Please design the horn that carries vibration from a hand-held ultrasonic converter into a liquid sample. We need 2,000 a year.

Datum is the rear face, pressed on a flat converter face 15.5 mm across; the horn must be no wider. An M6 x 1 stud on the axis, 20 mm long and 3 g, must stand out 8 mm behind the datum. Its front 3 mm is a plain dog, 4 mm across, which seats under 2.9 kN.

With the stud fitted, the horn must resonate lengthwise at 30 kHz, within 0.1. It turns 18 µm peak to peak at the rear into at least 90 µm at the tip, for 100 hours. The tip needs 40 mm² of flat face and must enter a 14.5 mm bore by 25 mm, 2 mm clear all round.

A 14 mm open-ended spanner, jaws 6 mm thick, applies up to 10 N m. Expect bleach, ethanol and steam at 121 °C. Limit: 36 g.

The stroke must grow fivefold, so a heavy 15.5 mm shank drives a 6 mm neck; their areas differ 6.7 times. An 8 mm head restores the face, leaving 45 mm² inside its edge break.

Titanium grade 5 resists the cleaning agents and keeps the horn near 30 g; steel would make it about 53 g. It is turned from bar, then polished. The neck's root is stressed most, so an R6 blend joins it to the hollow taper.

The core hole is 12 mm deep with a flat floor, which seats the dog and leaves 8 mm of stud outside. The tap stops 1.5 mm short of that floor, and the dog bridges the gap. The rear face is lapped.

Flats 13.9 mm across and 7 mm long take the spanner, beyond the hole, and run out into the taper.

Bars differ in stiffness, so the 70 mm horn is left 1 mm over length at its plain cylindrical head and faced to 30 kHz.

The model, in OpenSCAD:

```openscad
// Probe.

$fn = 96;

SHANK_D = 15.5;
SHANK_L = 28;
TAPER_R = 15;
TAPER_L = 7.5;
NECK_D = 6;
NECK_L = 24.5;
FLARE_R = 10;
FLARE_L = 2.5;
HEAD_D = 8;
HEAD_L = 7.5;
ROOT_R = 6;  // the neck's blends into taper and flare, against fatigue
BLEND_R = 2;
EDGE = 0.2;  // edge break of both end faces
NECK_Z = SHANK_L + TAPER_L;
FLARE_Z = NECK_Z + NECK_L;
HEAD_Z = FLARE_Z + FLARE_L;
LENGTH = HEAD_Z + HEAD_L;
SPANNER = 14;
SPANNER_PLAY = 0.1;
FLAT_L = 7;
FLATS_AF = SPANNER - SPANNER_PLAY;
FLAT_R = 0.25;  // the cutter's corner at the shoulder
FLAT_Z = SHANK_L - FLAT_L;
THREAD_D = 6;
PITCH = 1;
STUD_L = 20;
STUD_OUT = 8;
CORE_D = THREAD_D - PITCH;
SINK_D = 6.6;
HOLE_L = STUD_L - STUD_OUT;
TAP_L = HOLE_L - 1.5 * PITCH;

ARC_STEPS = 24;
eps = 0.01;

// Centre of the arc of radius r from a to b, on the right of that direction
function arc_centre(a, b, r) =
    let (d = b - a, l = norm(d))
    (a + b) / 2 + [d[1], -d[0]] / l * sqrt(r * r - l * l / 4);

// Direction of p seen from c, 0 to 360 degrees
function angle(c, p) = (atan2(p[1] - c[1], p[0] - c[0]) + 360) % 360;

// Points of an arc, without its last one
function arc(c, r, from, to) = [
    for (i = [0 : ARC_STEPS - 1])
        let (t = from + (to - from) * i / ARC_STEPS)
        c + r * [cos(t), sin(t)]
];

module section() {
    shank_end = [SHANK_D / 2, SHANK_L];
    head_start = [HEAD_D / 2, HEAD_Z];
    taper = arc_centre(shank_end, [NECK_D / 2, NECK_Z], TAPER_R);
    flare = arc_centre([NECK_D / 2, FLARE_Z], head_start, FLARE_R);

    // Blend centres, tangent to the neck and to the taper or flare
    root_x = NECK_D / 2 + ROOT_R;
    root = [root_x, taper[1] - sqrt(pow(TAPER_R - ROOT_R, 2) - pow(taper[0] - root_x, 2))];
    blend_x = NECK_D / 2 + BLEND_R;
    blend = [blend_x, flare[1] + sqrt(pow(FLARE_R - BLEND_R, 2) - pow(flare[0] - blend_x, 2))];
    root_a = angle(taper, root);
    blend_a = angle(flare, blend);

    polygon(concat(
        [[0, 0], [SHANK_D / 2 - EDGE, 0], [SHANK_D / 2, EDGE]],
        arc(taper, TAPER_R, angle(taper, shank_end), root_a),
        arc(root, ROOT_R, root_a, 180),
        [[NECK_D / 2, root[1]]],
        arc(blend, BLEND_R, 180, blend_a),
        arc(flare, FLARE_R, blend_a, angle(flare, head_start)),
        [head_start, [HEAD_D / 2, LENGTH - EDGE], [HEAD_D / 2 - EDGE, LENGTH], [0, LENGTH]]
    ));
}

// Spanner flats, which run out into the taper
module flats() {
    rotate([90, 0, 90])
        linear_extrude(SHANK_D, center = true)
            for (side = [0, 1])
                mirror([side, 0])
                    translate([FLATS_AF / 2, FLAT_Z])
                        offset(r = FLAT_R) offset(delta = -FLAT_R)
                            square([SHANK_D / 2, FLAT_L + TAPER_L]);
}

// Tapped hole, and its core hole down to the stud's seat
module stud_hole() {
    translate([0, 0, -eps]) {
        cylinder(h = SINK_D / 2 + eps, r1 = SINK_D / 2 + eps, r2 = 0);
        cylinder(h = TAP_L + eps, d = THREAD_D);
        cylinder(h = HOLE_L + eps, d = CORE_D);
    }
}

difference() {
    rotate_extrude() section();
    flats();
    stud_hole();
}
```
